Two of a gripper's three fingers have to lie higher than the first, in steps of 4 mm, because their feet cross over the gripper's axis. This spacer makes one step, and is used singly and in a stack of two. It lies on a jaw top 8 mm wide that runs from 8 to 28 mm from the axis, with M4 screws at 12.5 and 23.5 mm, under a finger foot 9 mm wide. Another foot, 9 mm wide and 3.8 mm thick, passes over the axis beside it at 60 degrees to its length and must stay clear. Two screws at 1.4 N m clamp the stack. The finger's grip passes through it to the jaw: up to 125 N at 30 mm above the jaw top, or 110 N at the finger's tip, 44.5 mm above it. The air may be damp. Each gripper takes three, so 6,000 a year.

A spacer passes the clamping force, and the finger's grip by friction. Each screw gives roughly 1.4 N m / (0.2 × 4 mm) = 1,750 N, which is under 50 MPa on the faces. At a friction of 0.15 the two screws hold 525 N against the grip's 125 N. The grip at the tip tilts with 110 N × 44.5 mm = 4.9 N m, which shifts the centre of pressure by 1.4 mm; up to a sixth of the length, 3.2 mm, the faces stay shut. Mild steel is ample: laser-cut from 4 mm sheet, tumbled and nickel-plated.

The crossing foot is 3.8 mm thick, so 4 mm leaves 0.2 mm. The sheet must gauge at least 3.9 mm to keep the feet apart, and a gripper's three spacers must come from one sheet. The middle foot lies on one spacer and the top foot on two: with 4.1 mm under the middle foot and twice 3.9 mm under the top one, they would foul by 0.1 mm.

The outline is 19.5 × 8.5 mm, just inside the jaw's length and the finger's width. Its corners are rounded to 2.5 mm. A square inner corner would pass the crossing foot by 0.5 mm; the rounded one leaves 1.4 mm. Two 4.5 mm holes, 11 mm apart, clear the screws, and the part is symmetrical, so it can't be fitted wrongly.

The part in CadQuery (millimetres):

```python
"""Spacer. Origin: the middle of its underside, 18 mm from the gripper's axis with the jaws closed. X runs along the jaw."""

import cadquery as cq

THREADS = {2: (0.4, 1.6, 2.4), 4: (0.7, 3.3, 4.5), 5: (0.8, 4.2, 5.5)}
JAW_SCREW_PITCH = 11
SPACER_L, SPACER_W, SPACER_T, SPACER_CORNER_R = 19.5, 8.5, 4, 2.5  # a gripper's three from one sheet that gauges 3.9 or more, so that the feet cross clear

spacer = (
    cq.Workplane("XY")
    .box(SPACER_L, SPACER_W, SPACER_T, centered=(True, True, False))
    .edges("|Z")
    .fillet(SPACER_CORNER_R)
    .faces(">Z")
    .workplane(origin=(0, 0, SPACER_T))
    .pushPoints([(-JAW_SCREW_PITCH / 2, 0), (JAW_SCREW_PITCH / 2, 0)])
    .hole(THREADS[4][2])
)

result = spacer
```
